Behind a rover's bumper foam, something must receive the bolts that hold the bumper to its arms. It lies against the front of a plywood board, 75 mm high and 9 mm thick, under 25 mm of soft foam, one at each arm. Nobody can reach it once the foam is glued on.

Heights are from the board's middle. Two M5 bolts arrive from behind at +27.5 and -27.5 mm, each through an aluminium batten, 20 mm high and 4 mm thick, that runs along the board's back. The upper one also holds the arm, whose tab bears on the upper batten from 19.5 mm upward. A collision can push with 400 N at the lower edge, at -38.5 mm, and the beam then pries round the tab's lower end.

Two a year, for indoor use.

With no access from the front, the bolts need fixed threads. A nut on each would also press into the wood, while a bar that joins both bolts spreads their pull and stiffens the board upright.

The prying sets the size. 400 N acts 58 mm below the tab's lower end, and the upper bolt only 8 mm above it, so the bolt pulls 2.9 kN. The bending is 23.2 N m. A 20 x 6 mm section has 120 mm³, so even without the board's help it sees 193 MPa, which 6061-T6 bears.

The bar is sawn 70 mm long, inside the board's 75 mm, and tapped M5 right through at ±27.5 mm, which gives 6 mm of thread. Tumbling takes off the sharp edges that would cut the foam.

CAD program (FreeCAD, mm):

```python
"""Bumper stile."""

import FreeCAD as App
import Part
from FreeCAD import Vector

LEFT, RIGHT = SIDES = (-1, 1)
BUMPER_Z = (54, 131)
SKIN_T = 1
BUMPER_H = BUMPER_Z[1] - BUMPER_Z[0]
BATTEN_W = 20
BATTEN_OFFSET = BUMPER_H / 2 - SKIN_T - BATTEN_W / 2
STILE_L, STILE_W, STILE_T = 70, 20, 6  # under the foam, which gives round them; each takes the bolts of an arm and of both battens


def both_sides(xs, y):
    return [(x, s * y) for s in SIDES for x in xs]


STILE_HOLES = both_sides([0], BATTEN_OFFSET)

stile = Part.makeBox(STILE_W, STILE_L, STILE_T, Vector(-STILE_W / 2, -STILE_L / 2, 0))
for x, y in STILE_HOLES:
    stile = stile.cut(Part.makeCylinder(5 / 2, STILE_T + 2, Vector(x, y, -1)))

result = stile
Part.show(result)
```
